Lower half of a case that makes an M.2 SSD card into a 2.5-inch drive. 10,000 a year. Datum in mm: x from the middle, y from the connector's tip, z from the bottom.

- Carrier: bears at 69.85 wide; y at most 100.45. M3 threads at y 14 and 90.6: sides at z 3, 3 deep; underneath at x ±30.86, 2.5 deep.
- Circuit board: 66.2 wide, y 2.3 to 98.5, underside z 5.2, notched round lid supports and M3 holes. M2 screws, 3 into the tray, at (−28.8, 8.4), (22.6, 5.4), (±27, 94). Up to 65 N presses it down along x −11.
- Connector below it: x −4.8 ±22.5 to y 3.4, then ±21.3 to y 10.4; z 0.4 to 5.2.
- Lid: 67.05 wide, y 1.8 to 99, z 11.5 to 12.7. M2 screws at x ±31.2, y 4.15 and 96.65, down to z 7.8. Side tabs 10 long at y 23.7, to x ±34.7.
- Helps shed 9 W.

Supports at several heights, threads from above, below and both sides, and heat to shed suit a die casting in A380, and 10,000 a year pays for the die.

The walls are 1.0 to 1.25 mm thick, drafted 3° inside. Corner posts rise to z 11.5 for the lid, and low shelves to 5.2 for the board. A rib 56 mm long at x −11 takes the 65 N, which would otherwise bend the board between its screws.

The rim is notched 1.2 mm deep for the lid's tabs, with a ledge behind each notch to carry the lid. The connector's opening runs out through the floor, so it needs no slide.

Twelve grooves underneath, 1.8 mm deep, leave 1.4 mm of floor, near the wall thickness, and add cooling surface. The one at x 31.4 is interrupted to leave feet round the two M3 holes on that side.

Drafted walls can't locate the case in its carrier, so four side lands are cast with up to 0.6 mm of stock and faced to 69.85 mm.

The part in CadQuery (millimetres):

```python
"""Tray."""

import cadquery as cq
from math import copysign, dist, radians, tan

WIDTH, LENGTH = 69.85, 100.4
MOUNT_Y = (14, 90.6)
MOUNT_Z = 3
MOUNT_D = 3
LEAD_IN_D = 3.3
MOUNT_SPAN = 61.72  # the holes underneath
MOUNTS = [(side * MOUNT_SPAN / 2, y) for y in MOUNT_Y for side in (-1, 1)]
TRAY_L, TRAY_R = 100, 2.5
MID = LENGTH - TRAY_L / 2
PARTING, SEAT, RIM = 9.8, 11.5, 12.7
FLOOR, SHELF = 3.2, 5.2
RIM_WALL, ROOM_R, ROOT_R = 1.1, 1.5, 0.8
DRAFT_RIM, DRAFT_SKIRT, DRAFT_LAND, DRAFT_CORE = 1.5, 4, 1, 3
ROOM_W, ROOM_L = WIDTH - 2 * RIM_WALL, TRAY_L - 2 * RIM_WALL
LAND_L, LAND_STOCK = 7.6, 0.6
POST_R, POST_X, POST_Y = 2.1, 31.2, 46.25
POSTS = [(side * POST_X, MID + end * POST_Y) for end in (-1, 1) for side in (-1, 1)]
POST_HOLE_DEPTH, SIDE_HOLE_DEPTH = 5.8, 5.2
MOUNT_SHELF_R, BOARD_SHELF_R = 2.8, 2.2
RIB_W, RIB_L = 2.4, 56
NOTCH_Y, NOTCH_L = 23.7, 11.8
LEDGE_X, LEDGE_L, LEDGE_R = 32.8, 13.4, 1
GROOVE_X, GROOVE_PITCH, GROOVE_W, GROOVE_DEPTH, GROOVE_R, GROOVE_DRAFT = 31.4, 5, 3, 1.8, 0.6, 15
GROOVES, FOOT_L = 12, 5
OPENING_W, OPENING_H = 46.8, 5.7
OPENING_STEP, OPENING_L, OPENING_NECK, OPENING_R = 6, 13.5, 43.8, 1.2
SCREW_D = 2
BOARD_SCREWS = [(-28.8, 8.4), (22.6, 5.4), (27, 94), (-27, 94)]
PLUG_X = -4.8
CARD_X, CARD_Y = -11, 14.7
CARD_L = 80
PAD_AT = (CARD_X, CARD_Y + CARD_L / 2)


def level(z):
    return cq.Workplane("XY", origin=(0, 0, z))


def rounded(width, length, radius, centres):
    return cq.Sketch().push(centres).rect(width, length).reset().vertices().fillet(radius)


def corner_blocks(holes, radius):
    """Blocks that are rounded about the holes and run out into the nearest corner of the tray."""
    reach = TRAY_L / 8
    centres = [(x + copysign(reach / 2, x), y + copysign(reach / 2, y - MID)) for x, y in holes]
    return rounded(reach + 2 * radius, reach + 2 * radius, radius, centres)


def is_root(edge, holes, radius, top):
    """Whether the edge rises where the side of a corner block runs into a wall or another block."""
    at = edge.Center()
    x, y = min(holes, key=lambda hole: dist(hole, (at.x, at.y)))
    inner, outer = sorted((abs(at.x) - abs(x), abs(at.y - MID) - abs(y - MID)))
    return edge.BoundingBox().zlen > 1 and at.z < top and abs(inner + radius) < 0.1 and outer > 0.5


def tray_room():
    """The inside of the tray, round its posts, shelves, rib and ledges."""
    lean = tan(radians(DRAFT_CORE))
    room = (
        level(RIM)
        .placeSketch(rounded(ROOM_W, ROOM_L, ROOM_R, [(0, MID)]))
        .extrude(FLOOR - RIM, taper=DRAFT_CORE)
    )
    # Posts for the cover, shelves for the board's screws and the mounting holes
    for holes, radius, top, blend in (
        (POSTS, POST_R, SEAT, ROOM_R),
        (BOARD_SCREWS, BOARD_SHELF_R, SHELF, 0),
        (MOUNTS, MOUNT_SHELF_R, SHELF, LEDGE_R),
    ):
        height = top - FLOOR
        blocks = corner_blocks(holes, radius + height * lean)
        room = room.cut(level(FLOOR).placeSketch(blocks).extrude(height, taper=DRAFT_CORE))
        if blend:
            middle_r = radius + height / 2 * lean
            room = room.edges().filter(lambda edge: is_root(edge, holes, middle_r, top)).fillet(blend)
    # A rib carries the board under the card
    rib = (
        cq.Workplane("XY", origin=(*PAD_AT, FLOOR))
        .slot2D(RIB_L, RIB_W, 90)
        .extrude(SHELF - FLOOR, taper=DRAFT_CORE)
    )
    room = room.cut(rib).faces("<Z").edges().fillet(ROOT_R)
    # Ledges behind the notches
    spread = (SEAT - FLOOR) * lean
    ledges = rounded(
        WIDTH - 2 * LEDGE_X + 2 * spread,
        LEDGE_L + 2 * spread,
        LEDGE_R,
        [(WIDTH / 2, NOTCH_Y), (-WIDTH / 2, NOTCH_Y)],
    )
    return room.cut(level(FLOOR).placeSketch(ledges).extrude(SEAT - FLOOR, taper=DRAFT_CORE))


def plug_opening():
    """The opening for the plug, through the front wall and the floor."""
    opening = (
        level(0)
        .placeSketch(rounded(OPENING_W, 2 * OPENING_STEP, OPENING_R, [(PLUG_X, 0)]))
        .extrude(OPENING_H, taper=DRAFT_CORE)
        .faces(">Z")
        .edges()
        .fillet(ROOT_R)
    )
    neck = (
        level(0)
        .placeSketch(rounded(OPENING_NECK, 2 * OPENING_L, OPENING_R, [(PLUG_X, 0)]))
        .extrude(OPENING_H, taper=DRAFT_CORE)
    )
    return opening.union(neck)


def tray_casting():
    outline = rounded(WIDTH, TRAY_L, TRAY_R, [(0, MID)])
    skirt = level(PARTING).placeSketch(outline).extrude(-PARTING, taper=DRAFT_SKIRT)
    rim = level(PARTING).placeSketch(outline).extrude(RIM - PARTING, taper=DRAFT_RIM)
    # Lands round the side holes, with stock for facing
    lands = (
        level(PARTING)
        .pushPoints([(0, y) for y in MOUNT_Y])
        .rect(WIDTH + 2 * LAND_STOCK, LAND_L)
        .extrude(-PARTING, taper=DRAFT_LAND)
    )
    tray = skirt.union(rim).union(lands).cut(tray_room()).cut(plug_opening())
    # Notches for the cover's tabs
    notch_top = NOTCH_L / 2
    notch_bottom = notch_top - (RIM - SEAT) * tan(radians(DRAFT_CORE))
    notches = (
        cq.Workplane("YZ")
        .polyline([
            (NOTCH_Y - notch_bottom, SEAT),
            (NOTCH_Y + notch_bottom, SEAT),
            (NOTCH_Y + notch_top, RIM),
            (NOTCH_Y - notch_top, RIM),
        ])
        .close()
        .extrude(WIDTH, both=True)
    )
    # Cooling grooves underneath; the outermost is broken by the feet round the mounting holes
    lines = [GROOVE_X - i * GROOVE_PITCH for i in range(GROOVES)]
    feet = [(x, y) for x in lines for hole_x, y in MOUNTS if abs(hole_x - x) < GROOVE_PITCH / 2]
    groove_plan = (
        cq.Sketch()
        .push([(x, MID) for x in lines])
        .rect(GROOVE_W, TRAY_L + GROOVE_W)
        .reset()
        .push(feet)
        .rect(GROOVE_PITCH, FOOT_L, mode="s")
        .reset()
    )
    grooves = (
        level(0)
        .placeSketch(groove_plan)
        .extrude(GROOVE_DEPTH, taper=GROOVE_DRAFT)
        .edges("not <Z")
        .fillet(GROOVE_R)
    )
    return tray.cut(notches).cut(grooves)


# The lands are faced to the drive's width, and bear on the host's carrier
facing = level(0).pushPoints([(WIDTH, MID), (-WIDTH, MID)]).rect(WIDTH, TRAY_L).extrude(RIM)
tray = tray_casting().cut(facing)

tray = tray.copyWorkplane(level(SEAT)).pushPoints(POSTS).hole(SCREW_D, POST_HOLE_DEPTH)
tray = tray.copyWorkplane(level(SHELF)).pushPoints(BOARD_SCREWS).hole(SCREW_D, SHELF)
tray = (
    tray.copyWorkplane(cq.Workplane("YX"))
    .pushPoints([(y, x) for x, y in MOUNTS])
    .cskHole(MOUNT_D, LEAD_IN_D, 90, SHELF)
)
tray = (
    tray.copyWorkplane(cq.Workplane("YZ", origin=(WIDTH / 2, 0, 0)))
    .pushPoints([(y, MOUNT_Z) for y in MOUNT_Y])
    .cskHole(MOUNT_D, LEAD_IN_D, 90, SIDE_HOLE_DEPTH)
)
tray = (
    tray.copyWorkplane(cq.Workplane("ZY", origin=(-WIDTH / 2, 0, 0)))
    .pushPoints([(MOUNT_Z, y) for y in MOUNT_Y])
    .cskHole(MOUNT_D, LEAD_IN_D, 90, SIDE_HOLE_DEPTH)
)

result = tray
```
